Upper half of the gearbox that turns a robot cleaner's side brush. It carries the motor, which stands upright on top.

Datum: motor axis, at its mounting face; depths run down. "Left" is seen from above, looking toward the brush.
- Motor: 24.4 mm can, 6.4 mm spigot 1.5 mm high, two M2 screws 17 mm apart.
- Gear pins, 2 × 16 mm, with their tops 0.8 mm above the datum: 14.7 mm along and 4.8 left; 32.7 along and 3.1 left.
- The wheels on them start at depths of 2.1 and 5 mm, and are 25.7 and 29.6 mm across.
- Output gear: 50.8 mm along. Its hub has a 3.8 mm bore from above, with a step at 6.4 mm. The floor pushes the brush up, and something must take that thrust.
- A lower cover meets this part at 6.2 mm and supports the pins' other ends.
- Three bosses of the robot, under the cover, take 2.2 mm thread-forming screws from above: 10 mm back and 11.5 left; 27 along and 16 right; 68.5 along and 8 right.
- Peak brush torque 0.12 N m, or about 9 N between the last teeth.

Gear centres have to stay put under 9 N of tooth force beside a warm motor, so I mould the case in nylon with 30% glass.

It is a shallow tray, 6.2 mm deep, with 1.6 mm floor and walls and inside corners rounded by 0.8 mm. The outline follows the gears, and a flange with three ears lets the same screws clamp case and cover to the robot.

The pins are pressed into blind bosses. The second pin takes the largest force, and its boss rises to 4.8 mm, so it sits 5.6 mm deep. The boss tops also carry the faces of the gears.

For the brush's thrust I put a 3.7 mm spigot on the floor, up to the rim at 6.2 mm. The output gear's step comes to bear on its tip after 0.2 mm of play. That is a small radius, so it costs little friction.

The motor's screws lie square to the line to the first gear, so their heads stand clear of its teeth.

The part in build123d (millimetres):

```python
"""Brush case, upside down: z is the depth below the motor's face, x runs toward the brush, and y, after the mirroring at the end, to the right."""

import math
from build123d import *

WALL = 2
THIN = 1.6
DRAFT = 1
RIB_DRAFT = 0.6
CORNER_R = THIN / 2
PLAY, PRESS, LIGHT_PRESS, LEAD_IN, LAND = 0.2, 0.04, 0.02, 0.3, 2.8  # a light press, for thin pins in stiff plastics
VESTIGE = 0.6  # room for the stub of a gate
BIG, SMALL = 2.9, 2.2  # thread-forming screws, ISO 7049
CLEAR = {BIG: 3.3, SMALL: 2.5}
BOSS = {BIG: 6.2, SMALL: 4.8}
STAGE_1, STAGE_2 = (0.5, 12, 50, 2.1, 4.6), (0.6, 12, 48, 5, 8)
BRUSH_STAGE = (0.8, 12, 34, 8.4, 12.8)
SHIFT = 0.3
GEAR_PIN = (2, 16)
PIN_FLOOR = 0.8
GEAR_PIN_Z = -0.8
PIN_SPARE = 0.6
CASE_SEAM = 6.2
NOSE_R = 12.4
GEAR_ROOM = 0.7
GEAR_GATE_R = 3.6
MOTOR_SPIGOT = 6.4
MOTOR_SCREW_R = 8.5
BRUSH_SPAN = 50.8
BRUSH_ARCH = 18
BRUSH_SCREWS = [(-10, 11.5), (27, -16), (68.5, -8)]


def sin(a):
    return math.sin(math.radians(a))


def cos(a):
    return math.cos(math.radians(a))


def tan(a):
    return math.tan(math.radians(a))


def polar(r, a, about=(0, 0)):
    return (about[0] + r * cos(a), about[1] + r * sin(a))


def polygon(*corners):
    """A sketch through corners (x, y), or (x, y, radius) where they are rounded."""
    area = sum(a[0] * b[1] - a[1] * b[0] for a, b in zip(corners, corners[1:] + corners[:1]))
    face = Face(Wire.make_polygon([c[:2] for c in corners[:: 1 if area > 0 else -1]]))
    for x, y, r in (c for c in corners if len(c) > 2 and c[2]):
        face = face.fillet_2d(r, [face.vertices().sort_by_distance((x, y, 0))[0]])
    return Sketch([face])


def discs(d, *centres):
    return Sketch([Face(Wire.make_circle(d / 2, Plane((*c[:2], 0)))) for c in centres or [(0, 0)]])


def wrap(*circles):
    """The outline of a band round circles (x, y, radius), given anticlockwise."""
    ways = [math.degrees(math.atan2(b[1] - a[1], b[0] - a[0]) - math.acos((a[2] - b[2]) / math.dist(a[:2], b[:2])))
            for a, b in zip(circles, circles[1:] + circles[:1])]
    edges = []
    for a, b, come, go in zip(circles, circles[1:] + circles[:1], ways[-1:] + ways, ways):
        edges.append(Edge.make_three_point_arc(*(polar(a[2], come + k * ((go - come) % 360), a) for k in (0, 0.5, 1))))
        edges.append(Edge.make_line(polar(a[2], go, a), polar(b[2], go, b)))
    return Sketch([Face(Wire(edges))])


def slot(a, b, width):
    return wrap((*a, width / 2), (*b, width / 2))


def prism(sketch, z0, z1, draft=RIB_DRAFT, on=Plane.XY):
    """Solids that have the sketch's size at z0 and narrow toward z1. Faces up to 3 high go without draft, unless it is more than DRAFT."""
    base, solids = on.offset(z0), []
    way = on.z_dir * math.copysign(1, z1 - z0)
    for face in sketch.faces():
        solid = Solid.extrude(base * face, on.z_dir * (z1 - z0))
        if draft and (abs(z1 - z0) > 3 or abs(draft) > DRAFT):
            sides = [f for f in solid.faces() if abs(f.normal_at().dot(way)) < 0.5]
            solid = solid.draft(sides, Plane(base.origin, z_dir=way), draft)
        solids.append(solid)
    return solids


def pad(sketch, z0, z1, draft=RIB_DRAFT, on=Plane.XY, mode=Mode.ADD):
    add(prism(sketch, z0, z1, draft, on), mode=mode)


def pocket(sketch, z0, z1, draft=RIB_DRAFT, on=Plane.XY):
    pad(sketch, z0, z1, draft, on, Mode.SUBTRACT)


def hollow(sketch, mouth, floor, size, draft=RIB_DRAFT, by=fillet):
    """A pocket whose walls meet its floor in a round or a bevel."""
    with BuildPart(mode=Mode.PRIVATE) as room:
        pad(sketch, mouth, floor, draft)
        by(room.edges().group_by(Axis.Z)[0 if floor < mouth else -1], size)
    add(room.part, mode=Mode.SUBTRACT)


def spun(profile, arc=360, start=0):
    """The solid that a sketch of (radius, height) sweeps about z."""
    return Solid.revolve((Plane.XZ * profile).faces()[0], arc, Axis.Z).rotate(Axis.Z, start)


def holes(d, mouth, end, at=((0, 0),), on=Plane.XY, drafted=False):
    """The room of seats or pilot holes, each with a lead-in at its mouth. A drafted one keeps a straight land at its end."""
    way = math.copysign(1, end - mouth)
    taper = drafted * max(abs(end - mouth) - LEAD_IN - LAND, 0)
    r, land = (d / 2 + PRESS / 2 + taper * tan(RIB_DRAFT), [(d / 2, end - way * LAND)]) if taper else (d / 2, [])
    solid = spun(polygon((0, mouth), (r + LEAD_IN, mouth), (r, mouth + way * LEAD_IN), *land, (d / 2, end), (0, end)))
    return [on.location * Pos(*p[:2]) * solid for p in at]


def bore(d, mouth, end, at=((0, 0),), on=Plane.XY, drafted=False):
    add(holes(d, mouth, end, at, on, drafted), mode=Mode.SUBTRACT)


def centre_distance(stage):
    return stage[0] * (stage[1] + stage[2]) / 2


def case_radius(stage):
    return stage[0] * (stage[2] / 2 + 1 - SHIFT) + GEAR_ROOM + THIN


def train(span, arch, last):
    """Centres of motor, first gear, second gear and output."""
    first, b, c = polar(centre_distance(STAGE_1), arch), centre_distance(STAGE_2), centre_distance(last)
    d, way = math.dist(first, (span, 0)), math.degrees(math.atan2(-first[1], span - first[0]))
    return [(0, 0), first, polar(b, way + math.degrees(math.acos((b * b + d * d - c * c) / (2 * b * d))), first), (span, 0)]


BRUSH_TRAIN = train(BRUSH_SPAN, BRUSH_ARCH, BRUSH_STAGE)
GEAR_FLOOR = STAGE_1[3] - PLAY


def motor_screws(arch):
    return [polar(MOTOR_SCREW_R, arch + a) for a in (90, 270)]


def output_outline(centres, last, inset=0):
    return wrap((*centres[2], case_radius(STAGE_2) - inset), (*centres[3], case_radius(last) - inset))


def case_outline(centres, last, inset=0):
    motor, first, second, out = centres
    nose = wrap((*motor, NOSE_R - inset), (*out, NOSE_R - inset), (*second, case_radius(STAGE_2) - inset - 0.1), (*first, case_radius(STAGE_1) - inset))
    return nose + output_outline(centres, last, inset)


def case_plate(centres, last, screws):
    """The outline of a gear case with an ear for each screw."""
    return case_outline(centres, last) + [slot(s, min(centres, key=lambda c: math.dist(c, s)), BOSS[SMALL] + 0.8) for s in screws]


def gear_room(centres, last, arch):
    """Hollows a gear case, and gives it its thrust bosses, pin seats and motor holes."""
    hollow(case_outline(centres, last, THIN), CASE_SEAM, THIN, CORNER_R)
    pocket(discs(4.2, *motor_screws(arch)), THIN, CASE_SEAM, 0)  # seats of the screws' heads
    pocket(discs(2 * GEAR_GATE_R + WALL, centres[1]) - discs(4.4, centres[1]), THIN, GEAR_FLOOR - VESTIGE)  # the first gear's gate runs in this groove
    end = GEAR_PIN_Z - PIN_SPARE
    for centre, mouth in zip(centres[1:3], (GEAR_FLOOR, STAGE_2[3] - PLAY)):
        pad(discs(4.4, centre), THIN, mouth)
        pad(discs(4.4, centre), 0, end - PIN_FLOOR)
        bore(GEAR_PIN[0] - LIGHT_PRESS, mouth, end, [centre], drafted=True)
    pocket(discs(MOTOR_SPIGOT + 0.05) + discs(2.3, *motor_screws(arch)), 0, THIN)


BRUSH_SPIGOT = 3.8

out = BRUSH_TRAIN[3]
with BuildPart() as p:
    pad(case_outline(BRUSH_TRAIN, BRUSH_STAGE), CASE_SEAM - THIN, 0)
    pad(case_plate(BRUSH_TRAIN, BRUSH_STAGE, BRUSH_SCREWS), CASE_SEAM - THIN, CASE_SEAM)
    gear_room(BRUSH_TRAIN, BRUSH_STAGE, BRUSH_ARCH)
    pad(discs(BRUSH_SPIGOT - 0.1, out), THIN, CASE_SEAM)
    pocket(discs(CLEAR[SMALL], *BRUSH_SCREWS), CASE_SEAM, CASE_SEAM - THIN)
    mirror(about=Plane.XZ, mode=Mode.REPLACE)

result = p.part
```
